The cover closes the input end of an oil-filled gearbox and carries the motor adapter, whose position sets the mesh of a helical gear pair. Heights are from the output axis, depths from the gasket face.
- Case: eight M8 screws at height/side 99/±49, 25/±67, −76/±65 and −98/±42 mm; 8 mm dowels at 99/28 and −99/−22.
- Adapter: 89.96 mm spigot, centred at height 17.5, sealed by its O-ring at depth 30.5 mm; its square plate seats at depth 37.5 mm, on four M10 screws at 104 mm centres, and covers the pair of M8 screws at height 25.
- A 45 mm lock nut reaches 1.5 mm past the gasket face at −37/−18.2.
- The gear teeth load the adapter with 2.8 kN.
- An M16 x 1.5 drain as low as possible.
- Oil-tight; 3,000 needed yearly.

The cover is a stiff spacer 37.5 mm deep with a precise bore in it. Cast iron, sand cast, gives the hollow back cheaply.

The hollow is cross-shaped. Its four solid corners take the M10 threads, 22 mm deep and blind, so no oil can creep up the screws. The front wall is 13.5 mm thick round the 90 mm register. A shallow cone in the back clears the lock nut.

The outer flange is 11 mm thick, spot-faced to 9 mm under the screw heads. The two screws at height 25 would lie under the adapter's plate, so they sit in 16 mm wells.

Register and dowel holes are cut in one set-up, because any error between them goes straight into the gear centres. The dowel holes are 8.03 mm, so the cover still slides on. The drain has its own 24 mm face, 93 mm below the output axis.

The model, in FreeCAD:

```python
"""Input cover: x is the height above the output axis, y the side and z the distance from the output axis; the gasket face lies at z = 188.5."""

import FreeCAD as App
import Part
from FreeCAD import Vector
from math import asin, cos, degrees, radians, sin, sqrt, tan

HALF_W = 77.5
JOINT = 188
WALL = 6.5
DRAFT = 1
PAD_DRAFT = 2
NECK_TOP = 58
NECK_SIDE = 77
COVER_SCREWS = [(u, s * v) for u, v in ((99, 49), (25, 67), (-76, 65), (-98, 42)) for s in (-1, 1)]  # M8, one pair sunk under the adapter
DOWELS = ((99, 28), (-99, -22))
DOWEL_PLAY = 0.03
DOWEL_D = 8
PLUG_D = 16
GASKET_T = 0.5
COVER_IN, COVER_STEP, COVER_OUT = JOINT + GASKET_T, 199.5, 226
COVER_W, COVER_H = 78.5, 110
BLOCK_LOW, BLOCK_TOP, BLOCK_BEVEL = -62, 90, (22, 13)
DRAIN_AT, SPOT_FACE, COVER_FLOOR = (-93, 0), COVER_STEP - 2, 212.5
INPUT_UP = 17.5  # input axis above the output axis
NOSE_D = 90
ADAPTER_SQUARE, ADAPTER_TAP_DEPTH = 104, 22  # four M10
MODULE = 1.5
HELIX = 15
Z_HELICAL, Z_WHEEL = 13, 61
CENTRES = MODULE * (Z_HELICAL + Z_WHEEL) / 2 / cos(radians(HELIX))
OFFSET = 37
PINION_Y = sqrt(CENTRES**2 - (OFFSET + INPUT_UP) ** 2)
DRILL_PAST = 4
TAP_DRILL = {8: 6.8, 10: 8.5, 12: 10.2}
ADAPTER_SCREWS = [(INPUT_UP + u * ADAPTER_SQUARE / 2, v * ADAPTER_SQUARE / 2) for u, v in ((1, 1), (-1, 1), (-1, -1), (1, -1))]


def tapped(d, depth):
    """A blind tapped hole down from z = 0."""
    core, floor = TAP_DRILL[d], depth + DRILL_PAST
    tip = Part.makeCone(0, core / 2, 0.18 * core, Vector(0, 0, -floor - 0.18 * core))
    drilled = Part.makeCylinder(core / 2, floor - depth, Vector(0, 0, -floor))
    thread = Part.makeCylinder(d / 2, depth, Vector(0, 0, -depth))
    return tip.multiFuse([drilled, thread])


def block_section():
    """The bevelled square of the cover's raised block and of the adapter's plate."""
    low, top, w, (up, across) = BLOCK_LOW, BLOCK_TOP, COVER_W, BLOCK_BEVEL
    half = [(top, w - across), (top - up, w), (low + up, w), (low, w - across)]
    return half + [(u, -v) for u, v in half[::-1]]


def drafted(outline, z, height):
    """A convex, counterclockwise outline raised from z, its sides leaning in by DRAFT."""
    foot = [Vector(u, v, z) for u, v in outline]
    inset = height * tan(radians(DRAFT))
    head = []
    for before, p, after in zip(foot[-1:] + foot[:-1], foot, foot[1:] + foot[:1]):
        a, b = (p - before).normalize(), (after - p).normalize()
        head.append(p + (b - a) * (inset / a.cross(b).z) + Vector(0, 0, height))
    return Part.makeLoft([Part.makePolygon(points + points[:1]) for points in (foot, head)], True, True)


def cover_outside():
    half = [(COVER_H, NECK_TOP + 1), (NECK_SIDE, COVER_W), (-NECK_SIDE - 3, COVER_W), (-COVER_H, NECK_TOP + 3)]
    step = drafted(half + [(u, -v) for u, v in half[::-1]], COVER_IN, COVER_STEP - COVER_IN)
    block = drafted(block_section(), COVER_IN, COVER_OUT - COVER_IN)
    return step.fuse(block).removeSplitter()


def hollow(z, inset):
    """The outline between the screw bosses, moved in by inset: arcs joined by straight lines."""
    r, boss_r = 6, 13
    low, top = BLOCK_LOW + WALL, BLOCK_TOP - WALL
    core, side = (ADAPTER_SQUARE - 22) / 2, HALF_W - WALL
    left, right = INPUT_UP - core, INPUT_UP + core
    boss_u, boss_v = COVER_SCREWS[3]
    drop = boss_v - (side - r)
    reach = sqrt((boss_r + r) ** 2 - drop**2)
    tilt = degrees(asin(drop / (boss_r + r)))

    # centre, radius, start and end angle; clockwise arcs bulge into the hollow
    half = [
        (top - r, core - r, r, 0, 90),
        (right + r, core + r, r, 270, 180),
        (right - r, side - r, r, 0, 90),
        (boss_u + reach, side - r, r, 90, 180 - tilt),
        (boss_u, boss_v, boss_r, -tilt, tilt - 180),
        (boss_u - reach, side - r, r, tilt, 90),
        (left + r, side - r, r, 90, 180),
        (left - r, core + r, r, 0, -90),
        (low + r, core - r, r, 90, 180),
    ]
    arcs = []
    for u, v, radius, start, end in half + [(u, -v, radius, -end, -start) for u, v, radius, start, end in half[::-1]]:
        radius += -inset if end > start else inset
        arcs.append([
            Vector(u + radius * cos(radians(a)), v + radius * sin(radians(a)), z)
            for a in (start, (start + end) / 2, end)
        ])

    edges = []
    for arc, following in zip(arcs, arcs[1:] + arcs[:1]):
        edges.append(Part.Arc(*arc).toShape())
        if arc[2].distanceToPoint(following[0]) > 1e-6:
            edges.append(Part.LineSegment(arc[2], following[0]).toShape())
    return Part.Wire(edges)


def cover_room():
    """The hollow between the screw bosses, the cored register and room for the lock nut"""
    inset = (COVER_FLOOR - COVER_IN) * tan(radians(PAD_DRAFT))
    room = Part.makeLoft([hollow(COVER_IN, 0), hollow(COVER_FLOOR, inset)], True, True)
    room = room.makeFillet(3, [e for e in room.Edges if e.CenterOfMass.z > COVER_FLOOR - 0.01])
    nut = Part.makeCone(27, 25, 4, Vector(-OFFSET, -PINION_Y, COVER_IN))
    register = Part.makeCone(NOSE_D / 2 - 2, NOSE_D / 2 - 2.5, COVER_OUT - COVER_FLOOR + 3, Vector(INPUT_UP, 0, COVER_FLOOR - 3))
    return room.fuse(nut).fuse(register).removeSplitter()


cover = cover_outside().cut(cover_room())

cover = cover.cut(Part.makeCylinder(NOSE_D / 2, COVER_OUT, Vector(INPUT_UP, 0, 0)))
sink = NOSE_D / 2 + 1
cover = cover.cut(Part.makeCone(sink, 0, sink / tan(radians(30)), Vector(INPUT_UP, 0, COVER_OUT), Vector(0, 0, -1)))

for u, v in ADAPTER_SCREWS:
    cover = cover.cut(tapped(10, ADAPTER_TAP_DEPTH).translated(Vector(u, v, COVER_OUT)))

for places, d, face in ((COVER_SCREWS, 9, 16), ([DRAIN_AT], PLUG_D, 24)):  # spot-faced
    for u, v in places:
        cover = cover.cut(Part.makeCylinder(d / 2, COVER_OUT, Vector(u, v, 0)))
        cover = cover.cut(Part.makeCylinder(face / 2, COVER_OUT - SPOT_FACE, Vector(u, v, SPOT_FACE)))

for u, v in DOWELS:
    cover = cover.cut(Part.makeCylinder((DOWEL_D + DOWEL_PLAY) / 2, COVER_OUT, Vector(u, v, 0)))

result = cover.removeSplitter()
Part.show(result)
```
